Six small wheels carry a 41.5 kg robot on the inside of its two belts, and also keep the belts from wandering. They run in silt and water without grease.

Each turns on a fixed stainless pin of 15.84 mm diameter. Zero is the face of the pin's flange; a cover plate closes the far end at 84 mm. The belt has a smooth lane from 29 to 58 mm, with teeth 5 mm high on both sides of it. The lane's surface lies 35 mm from the pin's axis.

One wheel may have to carry 250 N when the robot crosses a stone. Belt speed is 0.5 m/s in both directions. Make provision for 12 wheels a year.

A wheel that is its own bearing has the fewest parts for silt to spoil. Acetal runs on stainless without grease and swells little in water. At 12 a year it is turned from bar, and the bore reamed.

The tread is 70 across and 28 wide, in a 29 mm lane: with half a millimetre each side, the rows of teeth meet its flanks before the belt can wander. Its edges are chamfered by 1.5 so that they don't climb a tooth.

The hub is 24 across, well clear of the teeth, and 83.4 long, which leaves 0.3 at each end and keeps the wheel in place with no clips. That length also spreads the load: 250 / (16 × 83.4) = 0.19 MPa.

The bore is 16 mm, so there is 0.16 of play for water and fine silt to pass.

The model, in CadQuery:

```python
"""Road wheel. Z is the pin's axis and runs outboard from the robot's centre plane: the face of the pin's flange, zero in the brief, is at z = 169."""

import math
import cadquery as cq

HULL_W = 270
HULL_X = HULL_W / 2
FRAME_BOSS = (20, 25, 8, 20)
BELT_X0, BELT_W = 175, 75
BELT_X, LANE = BELT_X0 + BELT_W / 2, 29  # the teeth leave a smooth lane in the middle for the road wheels
RIM_X1 = BELT_X0 + BELT_W + 1
PIN_D = 16
PIN_FLANGE = (30, 4)
ROAD_R = 35
ROAD_TREAD = LANE - 1
ROAD_HUB = 12
FRAME_X = HULL_X + FRAME_BOSS[1]
FRAME_T = 5
SKIRT_X = RIM_X1 + 2


def bevelled(points):
    """Corners (r, z) of a turned outline; a third number chamfers that corner."""
    out = []
    for k, p in enumerate(points):
        for q in (points[k - 1], points[(k + 1) % len(points)]) if len(p) > 2 else ():
            step = p[2] / math.dist(p[:2], q[:2])
            out.append((p[0] + (q[0] - p[0]) * step, p[1] + (q[1] - p[1]) * step))
        out += [p] * (len(p) == 2)
    return out


PIN_X0 = FRAME_X + FRAME_T
PIN_X1 = PIN_X0 + PIN_FLANGE[1]
TREAD_X = (BELT_X - ROAD_TREAD / 2, BELT_X + ROAD_TREAD / 2)
ROAD_WHEEL = ([(ROAD_HUB, PIN_X1 + 0.3, 0.5), (ROAD_HUB, TREAD_X[0]), (ROAD_R, TREAD_X[0], 1.5), (ROAD_R, TREAD_X[1], 1.5), (ROAD_HUB, TREAD_X[1]), (ROAD_HUB, SKIRT_X - 0.3, 0.5)],
              [(PIN_D / 2, PIN_X1 + 0.3, 0.8), (PIN_D / 2, SKIRT_X - 0.3, 0.5)])


def closed(outline):
    """Outside and inside of a turned outline, as one loop."""
    outside, inside = outline
    return outside + inside[::-1]


result = (
    cq.Workplane("XZ")
    .polyline(bevelled(closed(ROAD_WHEEL)))
    .close()
    .revolve(360, (0, 0, 0), (0, 1, 0))
)
```
